- Lid that keeps wind off an electric arc welding glass fibres. It opens past 90° toward the user and stays where it is left.
- Datum: fibre line (y = 0, rear positive), case rim (z = 0), centre plane (x = 0).
- Pivots: M3 screws at y = −41, z = 4.2, in steel brackets at x = ±57.5 to ±60.5, each with a 0.5 mm wave washer (20 N) inside. The brackets have a level ledge 4–6 mm ahead of the pivot, at its height.
- To clear: electrode caps, x ±11.5, y ±6.5 to ±21, up to z = 20.5 as far as y = ±13, then sloping to z = 13.6 at y = ±20; fibre holders, z = 11; an oven from y = 30.
- Fibres leave at x = ±60, z = 6, between foam pads 3 × 8 mm. The upper pad seats at z = 8.2, over case posts up to 14 mm wide.
- Carries a guide for two sprung feet: screws at x = ±14.5, y = 0, seat z = 16.5; springs bear at z = 23.4.
- Carries 6 × 2 mm magnets at x = ±43.5, y = 13, undersides at z = 0.3.
- Carries a rubber buffer strip, 40 × 5 × 1.5 mm, on a 47° slope at y = −27.5, z = 17.5, and a 40 mm wide badge bent over the hump's front edge.
- 20,000 a year.

Near an arc the cover should not feed a flame, so it is flame-retardant PC-ABS, injection-moulded with 2 mm walls and painted. Slides form the pivot holes. Two places are kept thin, as they would otherwise sink or hide voids. The stop lugs on the arms' outer sides would be up to 6 mm thick if solid, so they are hollowed from below to walls of about 2 mm. The front carries a lip 1.2 mm thick; a round ridge there would make the wall 4.5 mm.

Only the electrode caps and the sprung feet need height. The roof is therefore 17.3 mm above the rim, and a hump about 45 mm wide rises to 25.4. Its ceiling, at 23.4, is also the seat for the feet's springs.

Two hollow arms reach forward to the pivots. Each knuckle is squeezed between screw head and wave washer. At 20 N and a friction of 0.2, both sides give about 38 N·mm; a 40 g cover needs about 16, so it stays put.

A flat on each arm lands on the bracket's ledge after 115°. That contact is only about 5 mm from the pivot, so a hard push on the open cover loads it heavily, and the hollowed lug has only about 2 mm of wall behind the flat.

Bosses carry guide and magnets at their heights, and stepped notches in the side walls fit over the case posts.

The model, in FreeCAD:

```python
"""Wind cover, placed from the case's origin: the fibre line is at y = 28, the case rim at z = 93."""

import FreeCAD as App
import Part
from FreeCAD import Vector
from math import cos, radians, sin, tan

SIDES = (-1, 1)
SIDE = App.Rotation(Vector(1, 1, 1), 120)                 # sketch in y, z; depth is x
FACE = App.Rotation(Vector(1, 0, 0), 90)                  # sketch in x, z; depth is -y
HALF = 64.5
TOP = 93
SHELL = 2
DRAFT = 1
COVER_HALF, COVER_Y, COVER_TOP, HUMP_HALF, HUMP_TOP = 61.5, (-4, 52), 110.3, 22.5, 118.4
PIVOT, KNUCKLE_R, KNUCKLE_X, COVER_SWING = (-13, 97.2), 4, (49, 57), 115
BROW_Y, BROW_ANGLE, BROW_R, BROW_LENGTH, BUFFER_ANGLE = 13, 27, 12, 11, 47
LIP = [(-3, 103.2), (-6.2, 103.2, 0.5), (-6.2, 104.4, 0.5), (-3, 104.4)]  # thinner than the wall behind it, against sink marks
GRIPS = (21.5, 27.5, 33.5)
COVER_MAGNET = (43.5, 41)
SEAL_SHUT = 2.2
GUIDE_SCREW_X = 14.5
GUIDE_Z = 10.5
FIBRE_Y, FIBRE_Z = 28, 99
PILOT = 1.8                                               # for 2.2 mm thread-forming screws


def outline(points):
    """A polygon; a third number rounds that corner."""
    corners = [Vector(p[0], p[1], 0) for p in points]
    bends = []
    for i, p in enumerate(points):
        corner = corners[i]
        if len(p) > 2:
            r = p[2]
            back = (corners[i - 1] - corner).normalize()
            ahead = (corners[(i + 1) % len(corners)] - corner).normalize()
            half = back.getAngle(ahead) / 2
            start = corner + back * (r / tan(half))
            middle = corner + (back + ahead).normalize() * (r / sin(half) - r)
            end = corner + ahead * (r / tan(half))
            bends.append((start, middle, end))
        else:
            bends.append((corner,))
    edges = []
    for i, bend in enumerate(bends):
        edges.append(Part.LineSegment(bends[i - 1][-1], bend[0]).toShape())
        if len(bend) > 1:
            edges.append(Part.Arc(*bend).toShape())
    return Part.Face(Part.Wire(edges))


def prism(points, depth, on):
    solid = outline(points).extrude(Vector(0, 0, depth[1] - depth[0]))
    solid.Placement = App.Placement(on.multVec(Vector(0, 0, depth[0])), on)
    return solid


def block(u, v, depth, taper):
    middle = Vector(sum(u) / 2, sum(v) / 2, depth[0])
    x, y = abs(u[1] - u[0]) / 2, abs(v[1] - v[0]) / 2
    height = abs(depth[1] - depth[0])
    t = height * tan(radians(taper))
    solid = Part.makeWedge(-x, 0, -y, t - y, t - x, x, height, y, y - t, x - t)
    turn = 90 if depth[1] > depth[0] else -90
    solid.Placement = App.Placement(middle, App.Rotation(Vector(1, 0, 0), turn))
    return solid


def pegs(spots, d, depth, taper=0):
    height = abs(depth[1] - depth[0])
    direction = Vector(0, 0, 1 if depth[1] > depth[0] else -1)
    solids = []
    for x, y in spots:
        base = Vector(x, y, depth[0])
        if taper:
            end_r = d / 2 - height * tan(radians(taper))
            solids.append(Part.makeCone(d / 2, end_r, height, base, direction))
        else:
            solids.append(Part.makeCylinder(d / 2, height, base, direction))
    return solids


def pivot_pin(d, depth):
    return Part.makeCylinder(d / 2, abs(depth[1] - depth[0]), Vector(min(depth), *PIVOT), Vector(1, 0, 0))


def pm(half, middle=0):
    return middle - half, middle + half


def mirrored(points):
    return points + [(-p[0], *p[1:]) for p in reversed(points)]


def polar(centre, r, angle):
    return centre[0] + r * cos(radians(angle)), centre[1] + r * sin(radians(angle))


BROW_END = polar((BROW_Y, HUMP_TOP), BROW_LENGTH, 180 + BROW_ANGLE)
ARM = [(PIVOT[0], TOP + 0.2), (2, TOP + 0.2), (2, COVER_TOP - 0.9), polar(PIVOT, KNUCKLE_R, 117)]


def cover_form(inset):
    """The cover's outside, or with an inset its inside."""
    i, (front, rear) = inset, COVER_Y
    chin = polar(BROW_END, 8, 180 + BUFFER_ANGLE)
    roof = prism([
        (front + i, TOP),
        (front + i - 0.15 + 0.25 * i, 106.2 - 0.6 * i, 3.2 - i),
        (3.6 + 0.2 * i, COVER_TOP - i, 5 - i),
        (rear - 1.5 - i, COVER_TOP - i, 8 - i),
        (rear - i, TOP),
    ], pm(HALF), SIDE).common(block(pm(COVER_HALF - i), (-20, 70), (TOP, 120), DRAFT))
    roof = roof.makeFillet(2.6 - i, [
        e for e in roof.Edges
        if abs(e.CenterOfMass.x) > 50 and e.CenterOfMass.z > TOP + 1 and e.CenterOfMass.y > 2
    ])
    hump = prism([
        (front + i + 0.5, 100),
        (chin[0] + i, chin[1] - 0.4 * i, 2.4 - i),
        (BROW_END[0] + 0.6 * i, BROW_END[1] - 0.8 * i, 3 - i),
        (BROW_Y + 0.25 * i, HUMP_TOP - i, BROW_R - i),
        (rear - 1.3 - i, HUMP_TOP - i, 2.6 - i),
        (rear - 0.8 - i, 100),
    ], pm(30), SIDE).common(block(pm(HUMP_HALF + 1 - i), (-20, 70), (100, 125), 3))
    hump = hump.makeFillet(2.2 - i, [
        e for e in hump.Edges
        if abs(e.CenterOfMass.x) > 15 and e.CenterOfMass.z > 101
    ])
    shoulders = prism(mirrored([
        (41, COVER_TOP - 2 - i),
        (41, COVER_TOP - i),
        (36 - i / 4, COVER_TOP - i, 6 + i),
        (26 - i / 4, 116.3 - i, 6 - i),
    ]), (-2, -44 + i), FACE).common(prism([
        (1.5 + i / 2, COVER_TOP - 2 - i),
        (13 + i / 3, 116.8 - i, 5 - i),
        (39 - i / 2, 116.8 - i, 4 - i),
        (44 - i, COVER_TOP - 2 - i),
    ], pm(45), SIDE))
    return roof.fuse(hump).fuse(shoulders).removeSplitter()


stop = 180 - COVER_SWING


def cover_notches(body):
    """Room for the case posts under the fibres and for the hinge brackets."""
    bracket = [(-19, TOP), (-19, 100), polar(PIVOT, 4.5, stop + 25), polar(PIVOT, 4.5, stop), (-3, 99.3), (1.5, 97.5), (3, TOP)]
    for s in SIDES:
        body = body.cut(block((s * 56, s * 66), pm(7.4, FIBRE_Y), (TOP, TOP + 2.4), 3))
        body = body.cut(block((s * 56, s * 66), pm(4.3, FIBRE_Y), (TOP, FIBRE_Z + SEAL_SHUT), 3))
        body = body.cut(prism(bracket, (s * KNUCKLE_X[1], s * 100), SIDE))
    return body


def arm_hollows(body):
    for s in SIDES:
        hollow = block((s * (KNUCKLE_X[0] + SHELL), s * (KNUCKLE_X[1] - SHELL)), (-9, 2), (TOP, 110), DRAFT)
        lug = block((s * (KNUCKLE_X[1] + 0.1), s * (COVER_HALF - SHELL)), (-9, -3.8), (TOP, 110), DRAFT)  # inside the stop lug
        below = prism([(-10, TOP), (-10, 101), (3, 107.5), (3, TOP)], pm(HALF), SIDE)
        body = body.cut(hollow.common(below)).cut(lug.common(below))
    return body


cover = cover_form(0).fuse(prism(LIP, pm(KNUCKLE_X[0] + 1), SIDE))
for s in SIDES:
    arm = prism(ARM, (s * 45, s * 62), SIDE)
    arm = arm.cut(prism([PIVOT, polar(PIVOT, 12, stop), (-25, 110), (-25, TOP)], (s * KNUCKLE_X[1], s * 66), SIDE))
    arm = arm.fuse(pivot_pin(2 * KNUCKLE_R, (s * 45, s * KNUCKLE_X[1])))
    arm = arm.common(block(pm(COVER_HALF), (-20, 10), (TOP, 120), DRAFT))
    arm = arm.cut(block(pm(KNUCKLE_X[0] + 0.07), (-20, 10), (TOP, 120), 0.6))
    cover = cover.fuse(arm)

cover = cover.removeSplitter().cut(cover_form(SHELL))
cover = cover_notches(cover)
cover = arm_hollows(cover)
for s in SIDES:
    cover = cover.cut(pivot_pin(3.2, (s * 40, s * KNUCKLE_X[1])))
    for y in GRIPS:
        cover = cover.cut(block((s * 38.5, s * 58), pm(0.6, y), (COVER_TOP, COVER_TOP - 0.4), 20))

spots = [(s * GUIDE_SCREW_X, FIBRE_Y) for s in SIDES]
magnets = mirrored([COVER_MAGNET])
cover = cover.fuse(pegs(spots, 4.8, (HUMP_TOP - 1, FIBRE_Z + GUIDE_Z), DRAFT))
cover = cover.cut(pegs(spots, PILOT, (FIBRE_Z + GUIDE_Z, HUMP_TOP - SHELL)))
cover = cover.fuse(pegs(magnets, 6.6, (COVER_TOP - 1.5, TOP + 2.3), DRAFT))  # one magnet trips the switch, one holds the cover shut
cover = cover.cut(pegs(magnets, 3.8, (TOP + 2.3, COVER_TOP - SHELL), DRAFT))

result = cover.removeSplitter()
Part.show(result)
```
